An idler gear passes drive between two rollers of a machinery skate. It turns on a bearing carried by a fixed pin, which reaches from an inner plate to an outer one. Measure everything from the inner plate's inner face, outward.
- Inner plate 0 to 20 mm, bored 25 mm; outer plate 186 to 198 mm, hole 30.2 mm.
- A support ring, 25 × 35 × 2 mm, lies on the inner plate, then the bearing, 25 mm bore, from 22 to 52 mm. Its inner ring must be clamped.
- Two roller treads of 135 mm diameter turn on either side from 63.5 to 183.5 mm. Their axes are 85.5 mm from the pin's. Keep at least 2 mm clear.
- Peak tooth load on the bearing: 24 kN across the pin.
- Behind the inner plate 35 mm is free.
- It fits and comes out from outside. 600 needed a year.

The bearing fixes 25 mm where the load is highest. With the plates' middles as supports, the moment is 24 kN × 155/182 × 27 mm = 552 N m, which makes 360 MPa in that section. That leaves plain carbon steel little margin, so the pin is 42CrMo4, turned and ground to 24.98 mm.

Beyond the bearing it grows to 29.96 mm. The treads leave 85.5 − 67.5 = 18 mm from the pin's axis, so a 15 mm radius keeps 3 mm clear.

The step between the two diameters lies at 52 mm. An M20 nut behind the inner plate pulls it against the bearing's inner ring and clamps ring and washer to the plate. There is no head, because one bearing on the outer plate would take the nut's pull away from that clamp. The outer end finishes flush with the plate, with a 14 mm hexagon socket to turn it into the nut, which a spanner holds.

The model, in FreeCAD:

```python
"""Idler pin. Passes between the two treads, and clamps the idler's bearing to the inner plate, here called the gear wall."""

import math

import FreeCAD as App
import Part
from FreeCAD import Vector

HEAVY = 20
CHASSIS_W = 616
GEAR_WALL_X = 110
LEAD_IN = 0.5
PRESS = 0.02
SLIP = 0.04
IDLER_WASHER = (25, 35, 2)
IDLER_BEARING = (25, 47, 30)
IDLER_PIN_D = 30
AXLE_L = CHASSIS_W / 2 - GEAR_WALL_X
AXLE_THREAD = 20
AXLE_TAIL = 30
AXLE_RELIEF = (16.4, 4)
AXLE_KEY = (14.1, 12, 14)


def turned(*points):
    """The half section (r, z) of a round piece."""
    corners = [Vector(r, 0, z) for r, z in points]
    return Part.Face(Part.makePolygon(corners + corners[:1]))


IDLER_PIN = (IDLER_BEARING[0] - PRESS, HEAVY + IDLER_WASHER[2] + IDLER_BEARING[2], IDLER_PIN_D - SLIP)


def spindle(seat, shoulder, body):
    """Turned from outside by its hexagon socket, into a nut behind the gear wall."""
    thread, neck, c = AXLE_THREAD / 2, AXLE_RELIEF[0] / 2, LEAD_IN
    high, top, rim = AXLE_RELIEF[1], AXLE_L, body / 2
    half = turned((0, -AXLE_TAIL), (thread - 1.5, -AXLE_TAIL), (thread, 1.5 - AXLE_TAIL), (thread, 0), (neck, 0), (neck, high), (seat / 2 - c, high), (seat / 2, high + c),
                  (seat / 2, shoulder), (rim - c, shoulder), (rim, shoulder + c), (rim, top - c), (rim - c, top), (0, top))
    pin = half.revolve(Vector(0, 0, 0), Vector(0, 0, 1), 360)

    corner = AXLE_KEY[0] / 2 / math.cos(math.radians(30))
    hexagon = [Vector(corner * math.cos(math.radians(60 * i)), corner * math.sin(math.radians(60 * i)), top) for i in range(6)]
    socket = Part.Face(Part.makePolygon(hexagon + hexagon[:1])).extrude(Vector(0, 0, -AXLE_KEY[1]))
    depth = AXLE_KEY[1] + 3
    hole = Part.makeCylinder(AXLE_KEY[2] / 2, depth, Vector(0, 0, top - depth))
    return pin.cut(socket).cut(hole)


result = spindle(*IDLER_PIN)
Part.show(result)
```
